A hydraulic motor stands upright on the base plate of a grapple's head, shaft down, and needs a seat that holds it square and central.

Datum: the base plate's top face, on the motor's axis. The motor has an SAE A two-bolt flange of 44 mm radius, with ears of 13 mm radius. Its spigot is 82.5 mm in diameter and 6.35 mm long. Two M12 screws, 106.4 mm apart, reach through to threads in the base plate. Right below the spigot, flush with the datum, lies the outer ring of a roller bearing, 80 mm across, which must stay free to float. A cover with an inner radius of 54 mm surrounds the motor, open at the ears. The seat may lift the motor by 10.5 mm at most, or it meets the cover's lid.

A head that is forced round puts 510 Nm on the flange. The base plate is part of a welded head and will not be flat. 300 a year.

The spigot decides the thickness. At 7.94 the seat keeps it 1.6 above the bearing's ring; a 6.35 plate would let the two touch.

The piece is S355, so it can be welded to the base. It is cut by laser from the next thicker plate, 9.53, and faced down after welding. Facing it together with the boring sets the shaft square however the head has warped.

The outline follows the motor's flange, ears included, but swells to a radius of 48 in the middle. That leaves a wall of 6.7 round the bore of 82.55, and 6 to the cover. Toward the ears this gap narrows, to 1 at the edges of the cover's openings, 24° from the ears. A weld bead would foul the cover there, so the weld must leave out the stretch from 15 to 40° off each ear on the cover's round side. The bore has a small lead-in at its top for the spigot.

Two holes of 13.5 pass the M12 screws, so these clamp the motor through the seat to the thick base. They share 510 Nm over 106.4 mm, or 4.8 kN each.

The model, in FreeCAD:

```python
"""Motor seat."""

from math import acos, atan2, cos, degrees, hypot, radians, sin

import FreeCAD as App
import Part
from FreeCAD import Vector

T8 = 7.94
LEAD_IN = 0.8  # chamfer at the mouth of a bore
CLEAR = {6: 6.6, 8: 9, 10: 11, 12: 13.5, 16: 17.5}
MOTOR_PILOT = 82.55
MOTOR_BOLT = 53.2
MOTOR_EAR_R = 13
MOTOR_SEAT_R = 48


def polar(r, angle, about=(0, 0)):
    return Vector(about[0] + r * cos(radians(angle)), about[1] + r * sin(radians(angle)), 0)


def belt(wheels):
    """The outline drawn taut, anticlockwise, round circles (x, y, r); r < 0 is a hollow, r = 0 a corner."""
    normals = []
    for (x0, y0, r0), (x1, y1, r1) in zip(wheels, wheels[1:] + wheels[:1]):
        normals.append(degrees(atan2(y1 - y0, x1 - x0) - acos((r0 - r1) / hypot(x1 - x0, y1 - y0))))
    edges = []
    for k, (x, y, r) in enumerate(wheels):
        come, go, after = normals[k - 1], normals[k], wheels[(k + 1) % len(wheels)]
        if r:
            sweep = (go - come) % 360 if r > 0 else -((come - go) % 360)
            edges.append(Part.Arc(*(polar(r, come + sweep * f, (x, y)) for f in (0, 0.5, 1))).toShape())
        edges.append(Part.LineSegment(polar(r, go, (x, y)), polar(after[2], go, after[:2])).toShape())
    return Part.Face(Part.Wire(edges))


def bored_hole(d):
    bore = Part.makeCylinder(d / 2, T8 - LEAD_IN)
    mouth = Part.makeCone(d / 2, d / 2 + LEAD_IN, LEAD_IN, Vector(0, 0, T8 - LEAD_IN))
    return bore.fuse(mouth)


def oval_flange(r):
    """The outline of an SAE A two-bolt flange."""
    return belt([(0, -MOTOR_BOLT, MOTOR_EAR_R), (0, 0, r), (0, MOTOR_BOLT, MOTOR_EAR_R), (0, 0, r)])


part = oval_flange(MOTOR_SEAT_R).extrude(Vector(0, 0, T8))
part = part.cut(bored_hole(MOTOR_PILOT))
for y in (-MOTOR_BOLT, MOTOR_BOLT):
    part = part.cut(Part.makeCylinder(CLEAR[12] / 2, T8, Vector(0, y, 0)))

result = part
Part.show(result)
```
